A toy robot's pilot sits under a roll bar that springs open when the robot is hit. Datum: x from the centre plane, y rearward, z up from the floor, in mm.

Requirements:
- Hinges at y 9, z 79.5 on two 2 x 16 mm pins, knurled at the outer end. They turn in a tower 22.4 mm wide. Stay within the 45.6 mm torso.
- Opens 125° backward. A torsion spring, 3.6 mm outside, sits round one pin from x 14.7 to 18.6 and gives about 5 mN m shut.
- A 4 mm wide hook at x 0 holds it shut. The rear barb's underside is at z 64.75, y -23 to -22. The front barb's is at z 65.2, y -27.3 to -26.7.
- A blow moves the hook rearward. The bar must leave the rear barb, wait on the front one until the hook returns, and stop the hook before 1.9 mm.
- Clears the pilot: shoulders 27.4 mm wide up to z 71.4, helmet 18.4 mm wide.
- 850 mm drop; 100,000 a year.

The barbs decide the front of this piece. A ledge with its top at z 64.6 lies 0.15 mm under the rear barb and overlaps it by 0.8 mm. A second, lower ledge in a notch at the front catches the front barb after the bar has risen about 1.4 mm. The back of that notch is what stops the hook.

It is moulded in ABS, hollow from below with walls of about 1.3 mm, so the spring has little to lift. Two arms start at x ±11.6. Their draft brings the inner faces to x ±11.9 at the pins, 0.7 mm clear of the tower. Arches are cut inside them for the pilot's shoulders.

Each arm stays solid at both ends of its pin hole. The bore of 1.98 mm grips the pin lightly, and the knurl holds it. Between these ends a saddle keeps the spring's coil in line with the pin, and a slot takes its leg. Pin holes and notch lie across the mould's opening, so they need slides.

The model, in CadQuery:

```python
"""Harness. The roll bar that shuts over the pilot's shoulders."""

import math
import cadquery as cq


def rect(u0, u1, v0, v1):
    return [(u0, v0), (u1, v0), (u1, v1), (u0, v1)]


def across(*half):
    """A symmetric outline from its left half."""
    return [*half, *((-u, v) for u, v in reversed(half) if u)]


RIB = 1.2
DRAFT = 1.0
FINE_DRAFT = 0.6
TAPER = math.tan(math.radians(DRAFT))
PIN = 2.0
PRESS = 0.02
TORSO_SEAM = 9.0
HARNESS_PIVOT = (TORSO_SEAM, 79.5)
HARNESS_FOOT = 63.0
HARNESS_ARM = dict(edge=0.5, side=[(-21.8, 60), (13.6, 60), (13.6, 81.2), (10.6, 84.1), (0.5, 84.1), (-19, 74.9), (-21.8, 70)],
                   front=[(11.6, 60), (21.7, 60), (21.7, 81.5), (19.5, 84.1), (11.6, 84.1)], y=[(-22, [(11, 50), (22, 50), (22, 70), (17, 76), (11, 76)]), (14, [(11, 50), (22, 50), (22, 87), (17, 93), (11, 93)])])
HARNESS_CHEEK = dict(edge=0.4, z=[(60, [(7.9, -27.2), (9, -27.2), (21.6, -21.6), (21.6, -14), (11.6, -14), (7.9, -20)]), (68.4, [(7.9, -26.9), (9, -26.9), (21.4, -21.4), (21.4, -14), (11.6, -14), (7.9, -20)]),
                                  (75.6, [(9.2, -20.8), (10, -20.8), (17.5, -17.5), (17.5, -14), (12, -14), (9.2, -18.5)])])
HARNESS_UNDERSIDE = [(-40, 50), (-40, HARNESS_FOOT), (-26.8, HARNESS_FOOT), (-21.4, 66.3), (0.5, 74.9), (9.6, 74.9), (12.4, 76.2), (14.2, 78.6), (20, 78.6), (20, 50)]
HARNESS_ARCH = [(-14.5, 60), (-13, 73.4), (-10, 76.2), (-5, 78), (3, 78), (4.5, 60)]
HARNESS_WINDOW = [(9.6, -25.2), (15, -22.9), (15, -19.2), (10.6, -20.6)]
HARNESS_STRIPES = [[(13.8, -13), (16.6, -13), (15.8, -2), (14.4, -2)], [(18, -17), (20, -17), (20, -4), (19.2, -4)]]
HARNESS_BAR = dict(edge=0.4, plan=across((4, -26), (9, -25.2), (9, -21.2)), side=[(-27, 62), (-20, 62), (-20, 69.6), (-23.6, 69.6), (-27, 66)])
HARNESS_NOSE = dict(edge=0.3, front=rect(-3.9, 3.9, 62, 71), side=[(-27.2, 50), (-27.2, 69.4), (-22, 71), (-19.8, 71), (-19.8, 50)])
CATCH_Y, CATCH_Z = (-23.6, -22.2), 64.6
NOSE_NOTCH = [(-45, HARNESS_FOOT), (-25, HARNESS_FOOT), (-25.6, 63.6), (-25.6, 63.8), (-24.9, 63.85), (-24.9, 68.4), (-45, 68.6)]  # the hook's way, with a ledge for its front barb
TORSION_WIRE = 0.35
TORSION_R = 1.6


def spot(axis, u, v, level):
    return {"x": (level, u, v), "y": (u, level, v), "z": (u, v, level)}[axis]


def dot(a, b):
    return sum(p * q for p, q in zip(a, b))


def solid_of(loops):
    faces = [cq.Face.makeFromWires(cq.Wire.makePolygon([cq.Vector(*p) for p in loop], close=True)) for loop in loops]
    return cq.Workplane(obj=cq.Solid.makeSolid(cq.Shell.makeShell(faces)))


def facets(planes):
    """The outline of each face of the convex body that the planes (normal, distance) bound."""
    found = []
    for normal, distance in planes:
        frame = cq.Plane(cq.Vector(*normal) * distance, normal=cq.Vector(*normal))
        loop = [(frame.origin + frame.xDir * u + frame.yDir * v).toTuple() for u, v in rect(-400, 400, -400, 400)]
        for other, limit in planes:
            gaps, kept = [dot(p, other) - limit for p in loop], []
            for p, q, g, h in zip(loop, loop[1:] + loop[:1], gaps, gaps[1:] + gaps[:1]):
                kept += [p] * (g < 1e-7)
                if min(g, h) < -1e-7 and max(g, h) > 1e-7:
                    kept.append(tuple(a + (b - a) * g / (g - h) for a, b in zip(p, q)))
            loop = kept
        loop = [p for p, q in zip(loop, loop[1:] + loop[:1]) if math.dist(p, q) > 1e-5]
        if len(loop) > 2 and not any(dot(normal, n) > 1 - 1e-10 for n, _, _ in found):
            found.append((normal, distance, loop))
    return found


def block(form, wall=0.0):
    """A faceted body: what its front, side and plan outlines and its sections along x, y or z have in common.
    Its edges are broken by form["edge"], and it is drafted both ways from the foot. With wall: the room inside."""
    stacks = [(axis, [(0, form[view]), (1, form[view])]) for view, axis in (("side", "x"), ("front", "y"), ("plan", "z")) if view in form]
    planes = []
    for axis, rows in stacks + [(axis, form[axis]) for axis in "xyz" if axis in form]:
        for (a, low), (b, high) in zip(rows, rows[1:]):
            middle = cq.Vector(*spot(axis, *(sum(c) / len(low) for c in zip(*low)), a))
            for k in range(len(low)):
                p, q, r, s = (cq.Vector(*spot(axis, *line[i], level)) for line, level in ((low, a), (high, b)) for i in (k - 1, k))
                normal = (q - p + s - r).cross(r + s - p - q).normalized()
                normal = normal * math.copysign(1, normal.dot(p - middle))
                planes.append((normal.toTuple(), normal.dot(p + q + r + s) / 4))
    planes += [(spot(axis, 0, 0, way), way * form[axis][end][0]) for axis in "xyz" if axis in form for way, end in ((-1, 0), (1, -1))]
    if "edge" in form and not wall:
        faces = facets(planes)
        for k, (n, d, loop) in enumerate(faces):
            for m, e, _ in faces[:k]:
                if dot(n, m) < 0.85 and sum(abs(dot(p, m) - e) < 1e-5 for p in loop) > 1:
                    mitre = cq.Vector(*n) + cq.Vector(*m)
                    planes.append((mitre.normalized().toTuple(), (d + e) / mitre.Length - form["edge"] * math.sqrt((1 - dot(n, m)) / 2)))
    drafted = []
    for normal, distance in planes:
        if abs(normal[2]) > TAPER:
            drafted.append((normal, distance - wall))
            continue
        for way in (-1, 1):
            lean = cq.Vector(normal[0], normal[1], way * TAPER)
            drafted.append((lean.normalized().toTuple(), (distance - wall + (way * TAPER - normal[2]) * HARNESS_FOOT) / lean.Length))
    return solid_of([loop for _, _, loop in facets(drafted)])


def inset(outline, by):
    """The outline with every side moved inward."""
    turn = math.copysign(1, sum(p[0] * q[1] - p[1] * q[0] for p, q in zip(outline, outline[1:] + outline[:1])))
    inward = [(turn * (p[1] - q[1]) / math.dist(p, q), turn * (q[0] - p[0]) / math.dist(p, q)) for p, q in zip(outline, outline[1:] + outline[:1])]
    return [tuple(c + by * (a + b) / (1 + dot(n, m)) for c, a, b in zip(p, n, m)) for p, n, m in zip(outline, inward[-1:] + inward, inward)]


def prism(axis, outline, root, tip, draft=FINE_DRAFT):
    """A rib, pad or pocket: the outline at its root, narrowing by the draft toward its tip."""
    a = [spot(axis, *p, root) for p in outline]
    b = [spot(axis, *p, tip) for p in inset(outline, abs(tip - root) * math.tan(math.radians(draft)))]
    return solid_of([a, b, *([a[k - 1], a[k], b[k], b[k - 1]] for k in range(len(a)))])


def both(*bodies):
    """The bodies and their mirror images on the right side."""
    return [body.mirror("YZ", union=True) for body in bodies]


def panel(outline, start, end, form, depth):
    """A shallow recess that follows a block's face."""
    return (
        cq.Workplane("XY", origin=(0, 0, end))
        .polyline(outline).close()
        .extrude(start - end)
        .cut(block(form).translate((0, 0, -depth)))
    )


def harness_blocks(wall=0.0):
    return block(HARNESS_ARM, wall).union(block(HARNESS_CHEEK, wall)).mirror("YZ", union=True)


def harness_windows():
    """What is sunk from above: the two windows, the slot over the catch bar and the channel between the nose's ridges."""
    mouth = [(x, y - 4 * (y < -22)) for x, y in inset(HARNESS_WINDOW, 0.2)]
    return [*both(prism("z", HARNESS_WINDOW, 80, HARNESS_FOOT), prism("z", mouth, 80, 68.6)),
            prism("z", rect(-2.55, 2.55, CATCH_Y[0] - 0.1, CATCH_Y[1] + 0.9), 72, CATCH_Z),
            prism("z", rect(-2.5, 2.5, CATCH_Y[1], -19), 72, 69.4)]


def nose_notch():
    return (
        cq.Workplane("YZ")
        .polyline(NOSE_NOTCH).close()
        .extrude(3, both=True)
        .intersect(prism("y", rect(-2.7, 2.7, 50, 80), -45, -24))
    )


def harness_hollows():
    """What is sunk from below: the hook's pocket behind the catch bar, and the hollows of the front bar."""
    return [prism("z", rect(-2.55, 2.55, CATCH_Y[1], -15), HARNESS_FOOT, 68),
            *both(prism("z", rect(4.6, 6.6, -24.3, -22.5), HARNESS_FOOT, 67.2))]


def harness_pin_holes():
    r, clear = (PIN - PRESS) / 2, (PIN + 0.6) / 2
    return (
        cq.Workplane("XY", origin=(0, *HARNESS_PIVOT))
        .polyline([(11, 0), (11, r), (21, r), (21.4, clear), (60, clear), (60, 0)]).close()
        .revolve(360, (0, 0, 0), (1, 0, 0))
        .mirror("YZ", union=True)
    )


y, z = HARNESS_PIVOT
part = harness_blocks().union(block(HARNESS_BAR)).union(block(HARNESS_NOSE))

room = harness_blocks(1.3)
for kept in both(prism("z", inset(HARNESS_WINDOW, -RIB), 80, 60), *(prism("z", rect(a, b, y - 2.4, y + 5), 85, 70) for a, b in ((11, 13.9), (19.2, 23)))):
    room = room.cut(kept)

foot = cq.Workplane("XY", origin=(0, -15, 50)).rect(18, 30).extrude(HARNESS_FOOT - 50)
underside = cq.Workplane("YZ", origin=(7.85, 0, 0)).polyline(HARNESS_UNDERSIDE).close().extrude(30 - 7.85)
arch = cq.Workplane("YZ", origin=(10, 0, 0)).polyline(HARNESS_ARCH).close().extrude(3.6)
part = part.cut(room).cut(foot)
for tool in both(underside, arch):
    part = part.cut(tool)

stripes = both(*(panel(stripe, 86, 72, HARNESS_ARM, 0.3) for stripe in HARNESS_STRIPES))
for tool in [*harness_windows(), *harness_hollows(), nose_notch(), *stripes]:
    part = part.cut(tool)

# A saddle that keeps the spring's coil in line with the pin, and a slot for its leg
coil_r = TORSION_R + TORSION_WIRE / 2 + 0.1
saddle = (
    prism("z", rect(15.7, 17, y - coil_r - RIB, y + coil_r + RIB), 83.4, z - 0.6)
    .intersect(block(HARNESS_ARM, 0.65))
    .cut(prism("z", rect(15, 18, y - coil_r - 0.04, y + coil_r + 0.04), z - 1, z + coil_r))
)
part = (
    part.union(saddle)
    .cut(prism("z", rect(17.7, 19.1, y, y + 6), z - 5, 82.6))
    .cut(harness_pin_holes())
)

result = part
```
